The blowing pipe of a leaf blower must roll freely in the end of a soft bellows, so that the user can turn the wrist. Two identical pieces, placed round the pipe, form the bearing between them; design that piece. That makes 60,000 a year.

Datum: the pipe's axis and the front of its rear bead; z counts forward.
- The pipe is 76 mm across. The front bead begins at z 30. The beads are 81 and 84 mm across.
- The bellows' cuff comes from the rear, with a bore of 81.8 mm, and ends at z 26.
- A 12 mm hose clamp, centred on z 9.5, draws the cuff down.

The clamp must not brake the pipe, and the cuff must not pull off. Dust and rain get in; nobody will grease it.

The beads stop a closed ring from being pushed over the pipe, so each piece is a half ring. The halves butt against each other. The clamp's force then runs round through the two halves instead of pressing them straight onto the pipe, which has 0.4 mm of play all round.

The halves still give a little. To lose all the play, the ring must shrink by 0.4 mm on a mean radius of 39.7 mm, or 1%. In PP of 1400 MPa that is 14 MPa, and on the 2.6 x 12 mm of wall under the clamp some 440 N of band tension. A hose clamp can pull several times that, and would then brake the pipe. So it is drawn at most 1.2 mm of band past snug, which leaves half the play, and the pipe is then rolled by hand to see that it is free.

Each half is 29.4 mm long in the 30 mm between the beads, so it turns freely and still carries the pull along the pipe.

The cuff sits on an 82 mm seat, slightly tight. At the rear a small barb, 83.6 mm across, lies behind the clamp; the clamped cuff would have to climb over it to come off. At the front an 86 mm flange stops the cuff when it is pushed on.

PP runs dry against the pipe and is cheap. The wall of 2.6 mm fills evenly, and a half ring comes out of a plain two-part mould, parted at the butt faces.

The part in FreeCAD (millimetres):

```python
"""Swivel ring. One half; the band draws the bellows' cuff down behind its barb, and the halves butt, so the pipe stays free unless the band is drawn too far.

z runs forward along the pipe's axis, as in the brief, but the brief's z 0 lies at z 244 here.
"""

import FreeCAD as App
import Part
from FreeCAD import Vector

PIPE_R = 38
CUFF_R = 41
BELLOWS_ENDS = (66, 270)
RING_Z, RING_PLAY = (244, 274), 0.4  # the pipe turns in a split ring, between two beads

rear, front, bore, cuff = RING_Z[0] + 0.3, RING_Z[1] - 0.3, PIPE_R + RING_PLAY, BELLOWS_ENDS[1] + 0.2
profile = [
    (bore, rear),
    (CUFF_R + 0.8, rear + 0.2),
    (CUFF_R + 0.8, rear + 1.2),
    (CUFF_R, rear + 2.4),
    (CUFF_R, cuff),
    (CUFF_R + 2, cuff + 0.1),
    (CUFF_R + 2, front - 0.3),
    (bore, front),
]
wire = Part.makePolygon([Vector(r, 0, z) for r, z in profile + profile[:1]])
half = Part.Face(wire).revolve(Vector(0, 0, 0), Vector(0, 0, 1), 180)

result = half
Part.show(result)
```
